An aluminium cable tube passes through a fast hollow shaft in a robot joint. A rubber lip seal in the shaft keeps gear grease in, but its lip would wear the aluminium. A running surface for the lip is needed, 1,500 a year.

- Tube: seat 13.04 mm across, 4.2 long from a shoulder, with a 0.3 mm fillet in the corner; 12.96 beyond.
- Seal: 15 x 21 x 3, lying 1.0 to 4.0 mm from that shoulder, its lip at 1.75.
- Relative speed: 3,000 rpm, in grease.
- At assembly the tube is pushed into the fitted seal, far end first; the lip must not be cut or folded.
- The surface must stay put without screws or glue.

At 15 mm and 3,000 rpm the lip rubs at π × 0.015 × 50 = 2.4 m/s, which calls for a hard, fine surface. The sleeve is turned from 100Cr6, hardened and ground.

Its 13 mm bore takes the tube's seat with 0.04 mm of interference, so the press fit alone holds it. The wall is 1 mm. A 0.3 mm chamfer in the bore clears the fillet, and the square end can sit against the shoulder.

The other end meets the lip first. It tapers at 20 degrees from 13.8 mm up to 15 mm over 1.65 mm, which spreads the lip gently. The full diameter begins 2.55 mm from the shoulder, so the lip runs 0.8 mm clear of the taper.

CAD program (CadQuery, mm):

```python
"""Tube sleeve."""

import math
import cadquery as cq

EDGE = 0.2
LEAD_IN = 0.3
RAMP_ANGLE = 20  # lead-in for a seal's lip, DIN 3760
TUBE_D = 13
TUBE_SLEEVE_L, TUBE_RAMP = 4.2, 0.6  # the tube seal's hard land, and the rise of its lead-in
TUBE_SEAL = (15, 21, 3)

bore, outside = TUBE_D / 2, TUBE_SEAL[0] / 2
ramp = TUBE_RAMP / math.tan(math.radians(RAMP_ANGLE))

sleeve = (
    cq.Workplane("XZ")
    .polyline([
        (outside, 0),
        (outside, TUBE_SLEEVE_L - ramp),
        (outside - TUBE_RAMP, TUBE_SLEEVE_L),
        (bore, TUBE_SLEEVE_L),
        (bore, 0),
    ])
    .close()
    .revolve(360, (0, 0), (0, 1))
)
sleeve = sleeve.faces("<Z").edges(cq.selectors.RadiusNthSelector(-1)).chamfer(EDGE)
sleeve = sleeve.faces("<Z").edges(cq.selectors.RadiusNthSelector(0)).chamfer(LEAD_IN)

result = sleeve
```
